One seal closes six open reagent chambers at once, so that short pulses of air, at 1 bar at most, can drive liquid from each without reaching its neighbours. It is carried by a flat manifold with 1.5 mm air outlets at 11 mm pitch, three across and two deep; about the same centre, the cartridge's rim measures 36.4 × 28 mm, with chamber openings 9.6 mm square and webs of 1.4 mm between them, and lifting springs 7 mm across stand 22.8 mm to either side. Closed, the manifold stops 3.1 mm above the rim, plus up to 0.12 mm of play in the linkage; open, it rises a further 3.2 mm, and the cartridge then needs at least 2 mm of clear height to slide out. The linkage can press with about 280 N, the seal is wiped clean, and 200 a year are fitted.

A single flat sheet seals all six chambers, and being flat it wipes clean. I laser-cut it from adhesive EPDM of about 40 Shore A, which needs no mould and bonds straight to the manifold.

The linkage fixes the thickness. A 4 mm sheet is squeezed by 0.9 mm, or 0.78 mm with the play, which is 20 to 23%. A 3 mm sheet would not touch the rim. A 5 mm sheet would leave only 1.3 mm for the cartridge to slide out, where 4 mm leaves 2.3 mm.

It measures 37 × 26 mm. That covers the rim's length and stays 0.8 mm clear of the springs. It bears on 36.4 × 26 − 6 × 9.6² = 393 mm². I estimate 240 N for the squeeze, so 0.6 MPa holds back air of 0.1 MPa; this is to be tested. The 3 mm holes leave 0.75 mm round each outlet.

The model, in build123d:

```python
"""Seal, drawn unsqueezed in its closed place.

Heights count from the underside of the holder in which the cartridge stands; the cartridge's rim is at 41.5.
"""

from build123d import *

UP = (0, 0, 1)
DOWN = (0, 0, -1)
STAND = (Align.CENTER, Align.CENTER, Align.MIN)
CUT = Mode.SUBTRACT


def level(points, z):
    return [(x, y, z) for x, y in points]


def grid(xs, ys):
    return [(x, y) for y in ys for x in xs]


def span(size, middle=0):
    return middle - size / 2, middle + size / 2


CELL = 11
CELLS = grid((-CELL, 0, CELL), span(CELL))
CARTRIDGE_Z = (13, 21.5, 41.5)
SEAL_T, SQUEEZE = 4, 0.9  # 40 Shore A
MANIFOLD_Z = CARTRIDGE_Z[2] - SQUEEZE + SEAL_T


def places(points, way=UP):
    return [Plane(p, z_dir=way).location for p in points]


def bosses(points, way, d, length, mode=Mode.ADD):
    with Locations(*places(points, way)):
        Cylinder(d / 2, length, align=STAND, mode=mode)


def holes(points, way, d, depth):
    bosses(points, way, d, depth, CUT)


def slab(xs, ys, zs, r=0, mode=Mode.ADD):
    with BuildSketch(Plane.XY.offset(zs[0])) as plan:
        with Locations((sum(xs) / 2, sum(ys) / 2)):
            Rectangle(abs(xs[1] - xs[0]), abs(ys[1] - ys[0]))
        if r:
            fillet(plan.vertices(), r)
    extrude(plan.sketch, zs[1] - zs[0], mode=mode)


with BuildPart() as seal:
    slab(span(3 * CELL + 4), span(2 * CELL + 4), (MANIFOLD_Z - SEAL_T, MANIFOLD_Z), 2)
    holes(level(CELLS, MANIFOLD_Z), DOWN, 3, SEAL_T)

result = seal.part
```
